- Two of these carry the top of an open miniature shelf unit, 51 mm wide over their outer faces and 38 mm deep.
- Heights are from the floor.
- A bottom board lies at 0 to 2.5 mm and a shelf at 14.5 to 17 mm. Both are 48 mm long, 38 mm deep and centred in the width.
- The top's underside is at 43.5 mm. It has a housing 1 mm deep for each upright: a groove 2.7 mm wide for one and an open end rebate 2.5 mm wide for the other.
- A separate chest slides up against the outer face of one upright and stops there.
- Loads: 30 N down from the top, 50 g on the shelf.
- Dry heated rooms; seen close up, beside pale wooden furniture.
- 10,000 needed yearly.

Solid beech with upright grain keeps the top at its height whatever the humidity. The piece is 44.5 mm long, to reach 1 mm into the top, and 2.5 mm thick, to fill the end rebate and leave 0.1 mm for glue on each flank of the groove.

The bottom board goes into an open rebate 2.5 mm wide, and the shelf into a groove from 14.4 to 17.1 mm. Both are 1 mm deep, so the shelf's load rests on a ledge and not on glue alone. At the rounded foot, 0.7 × 38 mm stays flat and carries 30 N at 1.1 MPa.

Both housings run the full depth. That lets one piece serve at either end, and lets ten be routed from one strip with no cutter radius left in a corner. The outer face is plain for the chest to stop against. Its lower edge is sanded to 0.8 mm.

The model, in CadQuery:

```python
"""Upright, lying on its outer face (z = 0): x is the height from the floor."""

import cadquery as cq

DEPTH = 38
HEIGHT = 46
BOARD_T = 2.5
HOUSING = 1  # depth of all grooves and rebates
GLUE = 0.1  # room on each flank of a groove
CORNER_R = 0.8  # outer corners, sanded round after gluing
SHELF_Z = 14.5  # underside of the shelf
LIP = BOARD_T - HOUSING
UPRIGHT = (HEIGHT - LIP, DEPTH, BOARD_T)
SHELF_GROOVE = (SHELF_Z - GLUE, SHELF_Z + BOARD_T + GLUE)


def housing(along, across):
    """A groove or rebate in the inner face, between two x and two y."""
    return (
        cq.Workplane("XY", origin=(along[0], across[0], LIP))
        .box(along[1] - along[0], across[1] - across[0], HOUSING, centered=False)
    )


upright = (
    cq.Workplane("XY")
    .box(*UPRIGHT, centered=False)
    .cut(housing((0, BOARD_T), (0, DEPTH)))  # bottom
    .cut(housing(SHELF_GROOVE, (0, DEPTH)))
    .faces("<Z")
    .edges("<X")
    .fillet(CORNER_R)
)

result = upright
```
